- Closes the front half of a soft starter's case at the top and, as the same part, at the bottom. Three power bars leave through it. 6,000 a year.
- Datum, mm: x from the case's centreline, d forward from the cabinet plate.
- Bars: x -60, 0 and 60, centred on d 152.5, one phase each, 410 A at 50 or 60 Hz.
- Each bar has an insulating collar with a neck of 33.4 × 19. Its barbs catch 1.7 below its shoulder.
- A cable pull of 100 N puts about 122 N sideways on each collar, on all three at worst.
- The case has ledges with M4 threads at x ±91.5, d 138 and 237.
- Cooling air for the contactors, which reach forward to d 221, must pass through.
- Room: from the rear end plate at d 124.5 to the cover's inside at d 256.5, and x ±101.5 inside the cover's skirt.

Steel that closes round a single phase is magnetised by its 410 A and heats up. A 2.5 mm slit therefore joins the three windows. What steel remains encloses all three bars together, and their currents add up to zero.

The plate is flat 1.5 mm galvanised steel, 201 × 125 mm, turret punched. This thickness leaves the collars' barbs 0.2 mm of play. The windows are 33.6 × 19.2 mm, 0.2 mm over the collar's neck, so the collars hold the bars in line.

With all three cables pulling, the plate takes 3 × 122 = 366 N in its own plane. Spread over four M4 screws that is 366 / (4 × 4 × 1.5) = 15 MPa of bearing pressure.

A row of 23 slots, 4 × 20 mm, lies in front of the windows and gives the contactors' air 1,840 mm². The webs between the slots are 3 mm wide.

CAD program (build123d, mm):

```python
"""Terminal plate."""

from build123d import *

SIDES = (-1, 1)
T = 1.5  # sheet, and its inner bend radius
COVER_D = 258
DIMPLE = 3
LUG_D = COVER_D - T - DIMPLE
SIDE_D = LUG_D - 2 * T
CLEAR = {3: 3.4, 4: 4.5, 5: 5.5, 8: 9, 10: 11, 12: 13.5}
PLATE_X, PLATE_SCREW_X, SEAM_D = 100.5, 91.5, 125
FRONT_SCREWS = (138, 237)
FRONT_OUTLINE = [(PLATE_X, SEAM_D + 0.5), (PLATE_X, SIDE_D)]
SLIT = 2.5  # joins the three windows, so that no steel closes round one phase alone
VENT, VENT_PITCH = (4, 20), 7
FRONT_VENTS = [(216, 23)]
PHASE = 60
PHASES = (-PHASE, 0, PHASE)
BAR_T = 5
BAR_D = 150
BAR_MID = BAR_D + BAR_T / 2
COLLAR = (33.4, 19)
COLLAR_WINDOW = [v + 0.2 for v in COLLAR]


def mirrored(half):
    """A whole outline from its right half."""
    return half + [(-x, y) for x, y in reversed(half) if x]


def end_plate(outline, screws, vents):
    with BuildSketch() as plate:
        Polygon(*mirrored(outline), align=None)
        with Locations(*[(s * PLATE_SCREW_X, d) for s in SIDES for d in screws]):
            Circle(CLEAR[4] / 2, mode=Mode.SUBTRACT)
        for d, count in vents:
            with Locations((0, d)), GridLocations(VENT_PITCH, 0, count, 1):
                Rectangle(*VENT, mode=Mode.SUBTRACT)
    return plate.sketch


with BuildPart() as plate:
    with BuildSketch():
        add(end_plate(FRONT_OUTLINE, FRONT_SCREWS, FRONT_VENTS))
        with Locations(*[(x, BAR_MID) for x in PHASES]):
            Rectangle(*COLLAR_WINDOW, mode=Mode.SUBTRACT)
        with Locations((0, BAR_MID)):
            Rectangle(2 * PHASE, SLIT, mode=Mode.SUBTRACT)
    extrude(amount=T)

result = plate.part
```
